A round robot vacuum cleaner needs a cover for the middle of its top, 50,000 a year. It lies on the top shell's flat seat, 2 mm below the surrounding surface, in a recess of 145.3 mm radius, open in front from 10 mm behind the centre, and must hide screw-boss holes that reach out to 142.6 mm; the seat has an 8 mm hole at its centre. In front, the bumper's lip stands at 150 mm radius and can move 4 mm back and 2 mm sideways. A 22 mm start button, 72 mm ahead of the centre, must move freely through the cover, while its 26 mm flange below must not escape; fingers and dusting cloths are the only loads.

The seat carries the panel nearly everywhere, so it needs no ribs. It is a plain ABS disc 2 mm thick, which brings it flush with the shell, and it is glued down.

The radius of 145 covers the outermost holes and leaves 0.3 mm in the recess. The bumper's worst shift is √(4² + 2²) = 4.5 mm, so 0.5 of the 5 mm gap remains. The recess has no wall in front to hold the disc in place, so before the glue grips, the disc is pushed back against the wall behind it and turned until the button moves freely. The push takes the hole back by 0.3 mm, and the button follows it, since its flange has over 0.8 mm of play all round in the shell. The upper edge is rounded by 1 mm.

The button's hole is 22.5 mm at the underside. That leaves 0.25 mm round the button and holds back the 26 mm flange. It widens upward at 5°, so the mould releases it easily.

At this volume a flat two-plate injection mould suits. Its gate sits at the centre of the underside, where the seat's 8 mm hole clears the stub and nobody sees it. The ejectors must push on the underside too, from the gate's half of the mould; in the other half, their usual place, they would mark the visible top.

The model, in CadQuery:

```python
"""Top panel. The origin is on the floor under the cleaner's centre, 73 below the seat; z is up, and the nose (the front) is toward -y."""

import cadquery as cq

HEIGHT = 75
ROOF = 73
PANEL_R = 145
BUTTON_Y = -72
BUTTON_D = 22

panel = (
    cq.Workplane("XZ")
    .polyline([(0, ROOF), (PANEL_R, ROOF), (PANEL_R - 0.1, HEIGHT), (0, HEIGHT)])
    .close()
    .revolve(360, (0, 0, 0), (0, 1, 0))
    .faces(">Z")
    .edges("%CIRCLE")
    .fillet(1)
)

button_hole = (
    cq.Workplane("XY", origin=(0, BUTTON_Y, ROOF))
    .circle((BUTTON_D + 0.5) / 2)
    .extrude(HEIGHT - ROOF, taper=-5)
)

result = panel.cut(button_hole)
```
